- Stiffens the free edge of a small lid, so that one catch in the middle also presses the seal at both corners.
- The lid is 2 mm aluminium sheet, 256 mm wide and 157 mm long, with a folded edge all round. At the catch that fold is missing over 88 mm, and the lid bends there.
- Datum: middle of the free edge, y toward the hinges, z down from the lid's underside.
- The sponge seal's inner edge runs at y 16 and at x ±112. It pushes back with 0.35 N per mm of length.
- The deck's top lies at z 16.
- The lid is powder coated after welding; damp air inside, spray outside.
- 300 a year.

The missing fold has to be bridged by something that is deep where the sheet is thin. A flat strip welded on edge does this with the least metal: 3 × 12 mm has 432 mm⁴, while a 40 mm wide band of the lid itself has 27 mm⁴.

From the middle to one corner, the seal along the front edge and half of one side bend the lid with about 5.2 N m. Strip and 40 mm of sheet together have a section modulus near 155 mm³, which gives 33 MPa.

At 180 mm the rib spans the 88 mm gap and overlaps the sound folds by 46 mm at each end, where the sheet passes the load on. It ends well inside the seal, and its 12 mm depth leaves 4 mm above the deck.

It is laser-cut from 5052-H32, the lid's own alloy, and stitch welded to limit warping. The two lower corners are rounded to 4 mm for the hands that reach in.

The part in CadQuery (millimetres):

```python
"""Hatch rib. Stitch welded on edge under the rear hatch, it bridges the gap in the rim at the finger tab, so that the one catch squeezes the gasket at the corners too.
Here y = 0 is the lid's underside and y points up; z points toward the hinges, and z = 0 lies 20 from the lid's free edge."""

import cadquery as cq

SHEET = 3
RIB_L = 180
RIB_H = 12

result = (
    cq.Workplane("XY")
    .box(RIB_L, RIB_H, SHEET, centered=(True, False, False))
    .translate((0, -RIB_H, 0))
    .edges("|Z and <Y")
    .fillet(4)
)
```
